A reach truck's load wheel needs a fixed axle that a mechanic can draw out from between the legs to change the tyre. Measured inwards from the inner face of the leg's outer side plate, which is 19 mm thick with a 9 mm hole on the axis, there is a plate bored 40 H7 from 0 to 12.7 mm and a second from 119.8 to 132.5 mm. Next comes a channel web with a 41 mm hole from 132.5 to 148.4 mm, and a roller runs along that web's far face, so nothing may stand out of it. The wheel's two bearings, bore 40 mm, are centred at 27.8 and 104.8 mm and together carry up to 22 kN; 400 axles are needed a year, for indoor use.

The axle goes in through the channel's hole, so it is one plain diameter from end to end: 39.97 mm, a sliding fit in both plates and both bearings. Its outer end butts against the side plate. An M8 thread, 18 mm deep, takes one screw through the 9 mm hole and holds it there.

At 147.4 mm long, it ends 1 mm inside the web's far face, so the roller passes freely. Chamfers of 1 mm lead it through the bores.

Each bearing passes on 11 kN, 21.4 mm from the middle of the nearest plate. That is 235 N m on 6,270 mm³, or 38 MPa. The threaded hole ends before that section. I turn it from 42CrMo4 bar and blacken it. The stress alone would allow a milder steel.

CAD program (build123d, mm):

```python
"""Load axle. z = 0 is its inner end, in the channel's web; the threaded top end butts against the side plate, from which the brief measures."""

import math
from collections import namedtuple
from build123d import *

Z = (0, 0, 1)
NZ = (0, 0, -1)
CUT = Mode.SUBTRACT
Bore = namedtuple("Bore", "at along d depth kind sink fine")
PITCH = {3: 0.5, 4: 0.7, 5: 0.8, 6: 1, 8: 1.25, 10: 1.5, 12: 1.75, 16: 2, 20: 2.5}


def tan(angle):
    return math.tan(math.radians(angle))


def holes(kind, d, depth, points, along=Z, sink=0, fine=0):
    """Machined holes: "drilled", "reamed", "bored", "tapped" right through, or "blind" (tapped to that depth); fine is a pitch other than the coarse one."""
    return [Bore((*p, 0)[:3], along, d, depth, kind, sink, fine) for p in points]


INCH = 25.4
T19 = 19.05
HALF = 600
RAIL_W = 1.75 * INCH
RAIL_T = 0.625 * INCH


def shaft(d, z0, z1, low=0.5, high=0.5):
    """A diameter's profile with lead-in chamfers; negative ones open a bore."""
    r = d / 2
    return ([(r - low, z0), (r, z0 + abs(low))] if low else [(r, z0)]) + ([(r, z1 - abs(high)), (r - high, z1)] if high else [(r, z1)])


INNER = HALF - T19
LEG_X = 404 + RAIL_W
AXLE_D = 40
AXLE_L = INNER - LEG_X + RAIL_T - 1
LOAD_AXLE = shaft(AXLE_D - 0.03, 0, AXLE_L, 1, 1), None, holes("blind", 8, 18, [(0, 0, AXLE_L)], NZ)


def outline(points):
    """A closed sketch through (x, y) or (x, y, corner radius)."""
    corners = [p[:2] for p in points]
    if sum(a[0] * b[1] - a[1] * b[0] for a, b in zip(corners, corners[1:] + corners[:1])) < 0:
        corners.reverse()
    with BuildSketch(mode=Mode.PRIVATE) as sketch:
        Polygon(*corners, align=None)
        for p in points:
            if p[2:] and p[2]:
                fillet(sketch.vertices().sort_by_distance((p[0], p[1], 0))[0], p[2])
    return sketch.sketch.face()


def spin(profile, plane=Plane.XY, mode=Mode.ADD):
    """Revolves a half section of (radius, height) about the plane's z."""
    revolve(plane.location * (Plane.XZ * outline(profile)), Axis(plane.origin, plane.z_dir), mode=mode)


def drill(bores):
    for b in bores:
        r = b.d / 2
        mouth = [(0, 0), (b.sink / 2, 0), (r, b.sink / 2 - r)] if b.sink else [(0, 0), (r, 0)]
        end = [(r, b.depth), (0, b.depth)]
        if b.kind == "blind":
            core, deep = r - PITCH[b.d] / 2, b.depth + 3 * PITCH[b.d]
            end = [(r, b.depth), (core, b.depth), (core, deep), (0, deep + core * tan(31))]
        spin(mouth + end, Plane(origin=b.at, z_dir=b.along), CUT)


def turned(outside, inside=None, bores=()):
    """A turned piece from its outer and inner profiles of (radius, height), both from the bottom up."""
    with BuildPart() as piece:
        spin(outside + (inside or [(0, outside[0][1]), (0, outside[-1][1])])[::-1])
        drill(bores)
    return piece.part


result = turned(*LOAD_AXLE)
```
